Two upright walls, 31 mm apart, carry the shoulder of a small robot arm on a turntable, and this part keeps them square to each other when a blocked claw pushes the shoulder sideways with some 10 N. One wall is 3 mm thick and the other 2 mm, each with an upright slot of 6.2 × 3.4 mm whose middle lies 6.6 mm above the turntable; the shoulder's servo lies 13.5 mm above the turntable. The arm's three leads run along the turntable through the same place, each 1.3 mm wide and 3.9 mm high, and the last must go through with its plug, 7.8 × 4 mm, beside the other two; 200 a year, for indoor use.

Squareness comes from the shoulders at the plate's ends, so I make it as tall as the room allows: 13.25 mm, which leaves 0.25 mm under the servo. The body is 31 mm wide and bears against both walls over its height.

A 6 mm tab at each end enters the wall's slot. One tab is 3 mm long and the other 2 mm, so each ends flush with its wall's outer face, where the arm swings past. The two walls trap the plate between them, and it needs no screw.

The leads pass through a notch in the lower edge, 12 mm wide and 7 mm high. A plug beside two leads takes 7.8 + 2 × 1.3 = 10.4 mm. The notch leaves 6.25 mm of plate above it, and its corners are rounded to 2 mm against cracking.

It is laser-cut from 3 mm acrylic, which fits the 3.4 mm slots even where the sheet runs thick.

The model, in CadQuery:

```python
"""Cheek cross plate. It stands under the shoulder servo and keeps the cheeks, the two walls, square; the arm's leads pass under it.

It is drawn lying flat: y points up from the plate's mid-height, 6.6 mm above the turntable, and x points to the 2 mm wall."""

import cadquery as cq

PLATE = 3
METAL = 2
SERVO_W = 20
SERVO_PLAY = 0.5
SPACER_L = 31
SHOULDER_H = 23.5
SADDLE_H = SHOULDER_H - (SERVO_W + SERVO_PLAY) / 2
SADDLE_TAB = 6
SADDLE_NOTCH = (12, 7)  # passes a servo plug beside two leads

notch = (
    cq.Workplane("XY")
    .center(0, -SADDLE_H / 2)
    .rect(SADDLE_NOTCH[0], 2 * SADDLE_NOTCH[1])
    .extrude(PLATE)
    .edges("|Z")
    .fillet(2)
)

plate = (
    cq.Workplane("XY")
    .rect(SPACER_L, SADDLE_H)
    .extrude(PLATE)
    .center((METAL - PLATE) / 2, 0)
    .rect(PLATE + SPACER_L + METAL, SADDLE_TAB)
    .extrude(PLATE)
    .cut(notch)
)

result = plate
```
